A vacuum rail has an open air gallery along its face, and this lid closes it. Datum: lid centre, x across, y along, mm.
- It lies in a slot of the tool's frame, 27.2 × 422.2, corners R6, 8 deep, with the rail as its floor.
- Rail: M3 threads at x = ±8.25, y = ±31, ±114, ±153, ±206; an O-ring in the rail seals against the lid.
- Air fittings on the outer face: G3/8 at the centre, thread 7.5 long; M5 at (0, 26).
- Two side arms bolt on flat, overlapping the frame: M5 at (±8.25, ±85.5), 4 mm dowels at (±8.25, ±68.5), which enter the lid by 4.5. They must never pull the lid off its seal.
- Accessories: M4 at x = 0, y = −180.5, −107.5, −49, 107.5, 180.5.
- Pressure to 1 bar, vacuum to 0.6 bar. Ten needed yearly.

If the lid were flush or low, the arms would bear on the frame and their screws would lift it. I make it 8.2 mm thick, so it stands 0.2 mm proud and the arms clamp on the lid alone. That thickness also takes the whole G3/8 thread.

At 27 × 422 mm it has 0.1 mm of play all round, and the slot locates it. It sits metal to metal on the rail, so the groove alone sets the seal's squeeze. At 1 bar, some 4,100 mm² inside the seal push with 410 N, or 26 N for each of the sixteen screws. Their heads sink into seats 3.5 mm deep, clear of the arms.

The M4 threads lie over the gallery, so they are blind, 5.1 mm deep. The dowel holes are blind as well. It is milled from 6061-T6 and anodised, with a light chamfer to enter the slot.

CAD program (build123d, mm):

```python
"""Gallery lid."""

from build123d import *

SIDES = (-1, 1)
EDGE = 0.4  # edge break and lead-in
SEAT_LEAD = 0.3  # lead-in of dowel holes and screw seats
CLEARANCE = {3: 3.4, 4: 4.5, 5: 5.5, 6: 6.6}
PITCH = {3: 0.5, 4: 0.7, 5: 0.8, 6: 1.0}
FRAME_T = 8
DOWEL_PLAY = 0.05
REAMER_ROOM = 0.6
LID_W, LID_L, LID_R = 27, 422, 6
LID_Y = -0.2  # proud of the plate, so that the outriggers clamp on the lid and do not lift it
LID_T = FRAME_T - LID_Y
GAUGE = 16.5  # between the screws of a pair
LID_ROWS = (-206, -153, -114, -31, 31, 114, 153, 206)
LID_SEAT_D = 6.5
LID_SEAT_DEPTH, TIE_THREAD = 3.5, 5.1
PAD_ROW = 180.5
TIE_ROWS = (-PAD_ROW, -107.5, -49, 107.5, PAD_ROW)
PORT_D = 16.66
BLOW_ROW = 26
OUTRIGGER_SCREW_ROW, DOWEL_ROW = 85.5, 68.5
DOWEL_D = 4
DOWEL_DEPTH = 5.2
DOWN = (Align.CENTER, Align.CENTER, Align.MAX)


def pairs(*rows):
    """The two holes of each row on a lid."""
    return [(s * GAUGE / 2, row) for row in rows for s in SIDES]


LID_SCREWS = pairs(*LID_ROWS)
OUTRIGGER_SCREWS = pairs(-OUTRIGGER_SCREW_ROW, OUTRIGGER_SCREW_ROW)
LID_DOWELS = pairs(-DOWEL_ROW, DOWEL_ROW)


def bore(d, depth):
    """A hole down from each current location."""
    Cylinder(d / 2, depth, align=DOWN, mode=Mode.SUBTRACT)


def drilled_depth(size, thread):
    return thread + 1.5 * PITCH[size]


def blind_thread(size, thread):
    bore(size, thread)
    bore(size - PITCH[size], drilled_depth(size, thread))


def countersink(d):
    Cone(0, d / 2, d / 2, align=DOWN, mode=Mode.SUBTRACT)


def dowel_seat(d, depth):
    """A blind hole that a dowel slips into."""
    bore(d + DOWEL_PLAY, depth)
    bore(d - 0.1, depth + REAMER_ROOM)
    countersink(d + DOWEL_PLAY + 2 * SEAT_LEAD)


def break_edges(plate):
    """Chamfers every edge that the two faces of a plate have so far."""
    faces = plate.faces().sort_by(Axis.Z)
    chamfer(faces[0].edges() + faces[-1].edges(), EDGE)


with BuildPart() as lid:
    with BuildSketch():
        RectangleRounded(LID_W, LID_L, LID_R)
    extrude(amount=-LID_T)
    break_edges(lid)
    with Locations(*LID_SCREWS):
        bore(LID_SEAT_D, LID_SEAT_DEPTH)
        bore(CLEARANCE[3], LID_T)
        countersink(LID_SEAT_D + 2 * SEAT_LEAD)
    with Locations(*OUTRIGGER_SCREWS, (0, BLOW_ROW)):
        bore(5, LID_T)
    with Locations(*LID_DOWELS):
        dowel_seat(DOWEL_D, DOWEL_DEPTH)
    with Locations(*[(0, row) for row in TIE_ROWS]):
        blind_thread(4, TIE_THREAD)
    bore(PORT_D, LID_T)

result = lid.part
```
